A 13.85 kg drone lands on two skids at up to 0.5 m/s, with its rotors still carrying its weight. The skid is its only landing spring. Please design it for 120 pieces a year.

Each skid passes level through a fitting at the foot of its leg: a 16.1 mm bore, 32 mm long, at the skid's middle, where it is bonded. An M3 screw with a 2 mm dog enters the bore's middle from the side and fixes the skid's position. The fitting's underside is 6 mm above the ground and must not touch in such a landing. Bought rubber caps for 16 mm tube, 30 mm across, cover the last 30 mm at both ends and stand on the ground. The craft needs support at least 200 mm ahead of the leg and behind it. The ground is firm and level, but can be gritty or damp.

Each skid must take ½ × 6.93 kg × 0.5² = 0.87 J within 6 mm of bending. The caps and the bore fix the outside at 16 mm, which leaves wall, length and alloy.

A 1 mm wall and 490 mm of length put the supports about 434 mm apart. Taken as a plain beam, without the fitting's help, it has a stiffness of 48 × 71,700 × 1,331 / 434³ = 56 N/mm, and 6 mm stores 1.0 J. The force is 336 N, about 5 g. Beside the fitting the tube sees 168 N × 201 mm / 166 mm³ = 203 MPa. I choose 7075-T6 because that is under half its yield strength, so the skid springs back with a good reserve.

It is sawn from tube, drilled once and anodised against damp. The 2.2 mm hole for the dog goes through one wall only, at mid-length. It faces sideways, where bending stresses the tube least.

CAD program (CadQuery, mm):

```python
"""Skid."""

import cadquery as cq

INDEX_HOLE = 2.2
TUBE_WALL = 1
SKID_D, SKID_L = 16, 490

piece = (
    cq.Workplane("YZ")
    .circle(SKID_D / 2)
    .circle(SKID_D / 2 - TUBE_WALL)
    .extrude(SKID_L)
)
bore = (
    cq.Workplane("XZ", origin=(SKID_L / 2, 0, 0))
    .circle(INDEX_HOLE / 2)
    .extrude(-SKID_D / 2)
)

result = piece.cut(bore)
```
